A can shields a vacuum sensor head from vapour; this is its lid. Datum: the head's axis and the top of the bridge on which the lid rests.

- Sleeve: 80.4 mm bore, 1 mm wall. Four countersunk M1.6 x 4 screws come through it at z = -1, at 45 degrees to x and y.
- Bridge: also offers support at z = -3.5, near the rim at y = 26.
- A live contact at x = -14, y = 26, 7.5 mm wide, reaches z = -2. Keep 1.5 mm away.
- An 11.5 mm post rises at y = 26.
- Two 4 mm tubes at x = ±11, y = -30 and a spindle with an 8 mm joint at y = -33.5 also rise through the lid. The tubes have bent ends with 9 mm fittings, so the lid must slide in from the side, before the sleeve.
- Mass under 90 g. Vacuum without trapped gas, 130 °C; 300 a year.

The lid needs depth at its rim for screws and very little elsewhere. I turn a 5 mm disc of 304, 80.3 mm wide, and recess it from below to a 1.5 mm web. The recess saves 13.5 cm³, about 107 g; what remains weighs about 72 g. It also leaves 2 mm above the live contact, which a solid disc at this height would strike.

The web rests on the bridge and the rim, 3.5 mm lower, on the bridge's outer supports. The rim is 3.15 mm thick, and the M1.6 holes run through it into the recess, so they trap no gas. Through the 1 mm sleeve, a 4 mm screw gets just under 3 mm of thread.

A 33 mm wide notch, open at the edge, lets the lid slide in round tubes and spindle. It leaves 3.5 mm beside the tubes and 2 mm behind them. Its corners have a 3 mm radius for the cutter. The post gets a plain 12 mm hole, 0.25 mm clear all round.

The model, in build123d:

```python
"""Cover top, the can's lid. Here z = 0 is the underside of its rim, 3.5 mm below the top of the bridge."""

from build123d import *

EDGE = 0.3  # edge break
PLAY = 0.05  # gap to the sleeve, all round
WHEEL_Y = 5
STATION_R = 21
WINDOW_Y = WHEEL_Y + STATION_R
COVER_T = 5
COVER_WEB = 1.5
SLEEVE_BORE = 80.4
NOTCH_W, NOTCH_Y, NOTCH_R = 33, -26, 3
COVER_SCREWS = 4
COVER_SCREW = 1.6
COVER_SCREW_L = 4
WELL_D = 12
RECESS_D = 74
COVER_D = SLEEVE_BORE - 2 * PLAY
UP = (Align.CENTER, Align.CENTER, Align.MIN)


def rim_places(r, z):
    """The cover screws' places, z pointing outward."""
    return [Pos(0, 0, z) * p * Rot(0, 90, 0) for p in PolarLocations(r, COVER_SCREWS, 45).local_locations]


def stepped(steps, z=0):
    """A round body of (diameter, length) steps, rising from z."""
    with BuildPart(mode=Mode.PRIVATE) as body:
        for d, length in steps:
            with Locations((0, 0, z)):
                Cylinder(d / 2, length, align=UP)
            z += length
    return body.part


def holes(places, d, z, length):
    """Takes upright holes out of the piece being built, rising from z."""
    plug = stepped([(d, length)], z)
    with Locations(*places):
        add(plug, mode=Mode.SUBTRACT)


def rims(body, d):
    """The circular edges of one diameter, from the lowest up."""
    return body.edges().filter_by(GeomType.CIRCLE).filter_by(lambda e: abs(2 * e.radius - d) < 1e-4).sort_by(Axis.Z)


def notch_outline():
    with BuildSketch(mode=Mode.PRIVATE) as notch:
        with Locations((0, NOTCH_Y)):
            RectangleRounded(NOTCH_W, SLEEVE_BORE / 2 + NOTCH_Y + NOTCH_R, NOTCH_R, align=(Align.CENTER, Align.MAX))
    return notch.face()


with BuildPart() as top:
    Cylinder(COVER_D / 2, COVER_T, align=UP)
    chamfer(rims(top, COVER_D), EDGE)
    extrude(notch_outline(), COVER_T, dir=(0, 0, 1), mode=Mode.SUBTRACT)
    holes([(0, 0)], RECESS_D, 0, COVER_T - COVER_WEB)
    holes([(0, WINDOW_Y)], WELL_D, 0, COVER_T)
    with Locations(*rim_places(COVER_D / 2, COVER_T / 2)):
        Hole(COVER_SCREW / 2, COVER_SCREW_L)

result = top.part
```
